Inside an indoor air conditioner, liquid R410A has to get from a union in the recess behind the unit to the coil. Design that line. Points are x/y/z in mm from wall, mid-length and underside.

- Coil end: socket 6.1 mm, 6 deep, bottom at 128.8/296.5/205, opening toward +y.
- Union end: socket 6.1 mm, 8 deep, bottom at 41/150/36, opening toward +y.
- Pressure up to 4.15 MPa.
- Foam, 16 mm across, will cover most of it.
- The motor cover, below the coil end, reaches z 175. The control box begins at x 148. The side wall is at y 394.
- The way down to the recess is a slot, x 9–68, y 374–396; another lagged pipe fills it up to x 29.

The fitter bends the recess end by hand to suit the house. 200,000 a year, torch-brazed.

Both sockets open toward the right-hand end, so the line goes out to that end, back, down and in again: four straight legs and three right-angled bends, about 565 mm in all.

It is copper tube, 6 x 0.5 mm, which fits both sockets, brazes easily and can still be bent by hand. Hoop stress is 4.15 x 5.5 / 1.0 = 23 MPa, against a breaking strength of about 200.

The first leg runs at z 205, 30 mm above the motor cover's top, out to y 385. There the 16 mm foam just clears the side wall at 394. The second leg goes back to x 41, where the foam keeps 4 mm from the other pipe's lagging. The third drops through the slot to z 36, and the last runs 235 mm along the recess to the union, which leaves a free length to bend.

All bends have a radius of 12 mm, two diameters, so one tool makes them on a mandrel.

CAD program (CadQuery, mm):

```python
"""Liquid pipe."""

from math import cos, radians, sin
import cadquery as cq

SLAB = (84, 25.4)
SLAB_START = (154, 93)
SLAB_LEAN = (0, 50, 135)
ROW_PITCH = 15.4
TUBE_PITCH = 21
TUBE_END = 279
BEND_D = 6
BEND_WALL = 0.5
BEND_LEG = 7
SOCKET = 6
TAIL_Y = 385
UNION_Y = (150, 195)


def route(corners, radius):
    points = [cq.Vector(*corner) for corner in corners]
    edges, start = [], points[0]
    for before, corner, after in zip(points, points[1:], points[2:]):
        inward, outward = (corner - before).normalized(), (after - corner).normalized()
        bend_start, bend_end = corner - inward * radius, corner + outward * radius
        edges.append(cq.Edge.makeLine(start, bend_start))
        edges.append(cq.Edge.makeTangentArc(bend_start, inward, bend_end))
        start = bend_end
    edges.append(cq.Edge.makeLine(start, points[-1]))
    return cq.Wire.assembleEdges(edges)


def turned(point, angle, about=(0, 0)):
    x, z, a = point[0] - about[0], point[1] - about[1], radians(angle)
    return about[0] + x * cos(a) - z * sin(a), about[1] + x * sin(a) + z * cos(a)


def shifted(origin, step, angle=0):
    return turned((origin[0] + step[0], origin[1] + step[1]), angle, origin)


def at_y(point, y):
    return point[0], y, point[1]


FIN_HOLES = [(TUBE_PITCH * (k + 0.5) / 2, SLAB[1] / 2 + ROW_PITCH * (k % 2 - 0.5)) for k in range(8)]
SLAB_ORIGINS = [SLAB_START]
for lean, following in zip(SLAB_LEAN, SLAB_LEAN[1:]):
    SLAB_ORIGINS.append(shifted(shifted(SLAB_ORIGINS[-1], (0, SLAB[0] + 0.3), lean), (0, 0.3), following))
TUBES = [shifted(origin, (b, a), lean) for origin, lean in zip(SLAB_ORIGINS, SLAB_LEAN) for a, b in FIN_HOLES]
INLET = (10, 12)
BEND_Y, BEND_HEIGHT, STEM = TUBE_END - SOCKET, BEND_LEG + TUBE_PITCH / 2, 12
LIQUID_R = 12


def midway(pair, y):
    return ((cq.Vector(*at_y(TUBES[pair[0]], y)) + cq.Vector(*at_y(TUBES[pair[1]], y))) * 0.5).toTuple()


def tail(pair, end):
    """The corners of a pipe from its branch to the right end, back to the wall, down, and along the pipe recess."""
    x, y, z = midway(pair, BEND_Y + BEND_HEIGHT + STEM - SOCKET)
    return [(x, y, z), (x, TAIL_Y, z), (end[0], TAIL_Y, z), (end[0], TAIL_Y, end[2]), end]


LIQUID_RUN = tail(INLET, (41, UNION_Y[0], 36))
path = route(LIQUID_RUN, LIQUID_R)
d = BEND_D
wall = BEND_WALL

result = (
    cq.Workplane("XZ", origin=LIQUID_RUN[0])
    .circle(d / 2)
    .circle(d / 2 - wall)
    .sweep(path)
)
```
